- **Job:** the inner rear wall of a three-burner firebox. It holds the rear ends of everything over the fire and leads fat down into a tray.
- **Datum:** x from the middle, y to the rear from the grill's centre, z up from the firebox's top edge.
- **Grates:** underside at z −23, rear edge at y 203; about 75 N with food.
- **Flame covers:** at x 0 and ±195, underside at z −77, ending at y 190. They are open below, 108 mm wide inside, and must not slide sideways.
- **Burners:** flat tails, underside at z −120.8, one M4 screw each at y 166, x 0 and ±195.
- **Firebox sides:** inner faces at x ±337, 3.2 mm rivets at y 188, z −96 and −112.
- **Outer wall:** at y 233.
- **Tray:** its opening ends at y 222, z −186.
- **Heat:** direct flame heat.

Three things rest at three heights, so the liner is a staircase folded from one 1 mm sheet of DC01 steel and enamelled.

The grate ledge at z −23 is 13 mm deep: the grates reach 11 mm over it and keep 2 mm to expand. The next ledge, at z −77, reaches 14 mm under each flame cover. Six seats, 7 mm wide and 2 mm high, are pressed up from it in the blanking die. They stand just inside the covers' edges and keep them over their burners.

The third ledge carries the burner tails, with 5.4 mm holes for pressed-in M4 nuts. These are stainless and go in before the enamel, with their threads plugged while it is sprayed: the coat would narrow the holes to 4.9 mm and chip under the press. Below it a sloping skirt ends at y 148, so fat drips well inside the tray's opening.

Ears at both ends turn back against the firebox sides and take two rivets each. The top edge stops 2 mm short of the outer wall.

CAD program (FreeCAD, mm):

```python
"""Rear liner."""

from math import cos, radians, sin

import FreeCAD as App
import Part
from FreeCAD import Vector

HALF_W, HALF_D = 338, 234  # cart and firebox
THIN = 0.6
T = 0.8
T_FRAME = 1.0
RIVET_HOLE = 3.4
M4_CLINCH = 5.4
ENAMEL_T = 0.25
FIRED_RIVET_HOLE = RIVET_HOLE + 2 * ENAMEL_T  # hole that the enamel narrows
INNER_X = HALF_W - T_FRAME
LINER_RIVET_Y, LINER_RIVETS = 188, (-96, -112)
GRATE_Z = -23
TAMER_Z = -77
SHELF_Y, GRATE_Y, WEB_Y, SKIRT_Z, SEAT_D, SEAT_H = 205, 192, 176, -151, 7, 2  # steps of the liners and their pressed seats
SLOPE_Z = -49
SLOPE_L = 115
TILT = 30
CHIN_Z = SLOPE_Z - SLOPE_L * cos(radians(TILT))
BURNER_XS = (-195, 0, 195)
OUTLET_Z = -42
BURNER_Z = (SLOPE_Z + CHIN_Z) / 2 + (OUTLET_Z - T) * sin(radians(TILT))  # burners' axis: the gas valves' outlets lie square behind the middle of the control panel's sloping face
TAIL_Y = 166
TAMER_W = 55
BOTH = (1, -1)


def strip(width, corners, t):
    """Folded sheet, centred on the XY plane, with bends of one thickness inside; the metal lies to the left of the corners."""
    p = [Vector(x, y, 0) for x, y in corners]
    n = [Vector(a.y - b.y, b.x - a.x, 0).normalize() for a, b in zip(p, p[1:])]
    q = [c + (a + b) * (t / (1 + a.dot(b))) for c, a, b in zip(p, n[:1] + n, n + n[-1:])]
    profile = Part.Face(Part.makePolygon(p + q[::-1] + p[:1]))
    sheet = profile.extrude(Vector(0, 0, width)).translated(Vector(0, 0, -width / 2))

    outside, inside = [], []
    for a, b, right, left in zip(n, n[1:], p[1:-1], q[1:-1]):
        turns_left = a.cross(b).z > 0
        outside.append(right if turns_left else left)
        inside.append(left if turns_left else right)
    for spots, radius in (outside, 2 * t), (inside, t):
        edges = [min(sheet.Edges, key=lambda e: e.CenterOfMass.distanceToPoint(s)) for s in spots]
        sheet = sheet.makeFillet(radius, edges)
    return sheet


def liner(skirt):
    """Inner wall with ledges for the grates and the tamers; its skirt leads grease to the tray."""
    steps = [(HALF_D - 3, -5), (SHELF_Y, -5), (SHELF_Y, GRATE_Z), (GRATE_Y, GRATE_Z), (GRATE_Y, TAMER_Z), (WEB_Y, TAMER_Z)]
    t, top, bottom, ear = T_FRAME, TAMER_Z - 2 * T_FRAME, BURNER_Z + T_FRAME, LINER_RIVET_Y + 10
    wall = strip(2 * INNER_X - 4 * t, steps + skirt, t)
    wall = wall.rotated(Vector(0, 0, 0), Vector(1, 1, 1), 120)  # x, y, z to y, z, x
    ears = strip(
        top - bottom,
        [(-INNER_X, ear), (-INNER_X, WEB_Y), (INNER_X, WEB_Y), (INNER_X, ear)],
        t,
    ).translated(Vector(0, 0, (top + bottom) / 2))
    rivets = [
        Part.makeCylinder(FIRED_RIVET_HOLE / 2, 2 * HALF_W, Vector(-HALF_W, LINER_RIVET_Y, z), Vector(1, 0, 0))
        for z in LINER_RIVETS
    ]

    # pressed seats stand inside the tamers' skirts
    cone = Part.makeCone(SEAT_D / 2, SEAT_D / 2 - SEAT_H, SEAT_H)
    seats = [
        cone.translated(Vector(x + s * (TAMER_W - SEAT_D / 2 - 2), (GRATE_Y + WEB_Y + t) / 2, TAMER_Z))
        for x in BURNER_XS
        for s in BOTH
    ]
    hollows = [seat.translated(Vector(0, 0, -t)) for seat in seats]
    return wall.fuse(ears).cut(rivets).fuse(seats).cut(hollows)


ledge = BURNER_Z - THIN
clinches = [Part.makeCylinder(M4_CLINCH / 2, 4, Vector(x, TAIL_Y, ledge - 2)) for x in BURNER_XS]
rear = liner([(WEB_Y, ledge), (TAIL_Y - 8, ledge), (TAIL_Y - 18, SKIRT_Z + 1)]).cut(clinches)

result = rear.removeSplitter()
Part.show(result)
```
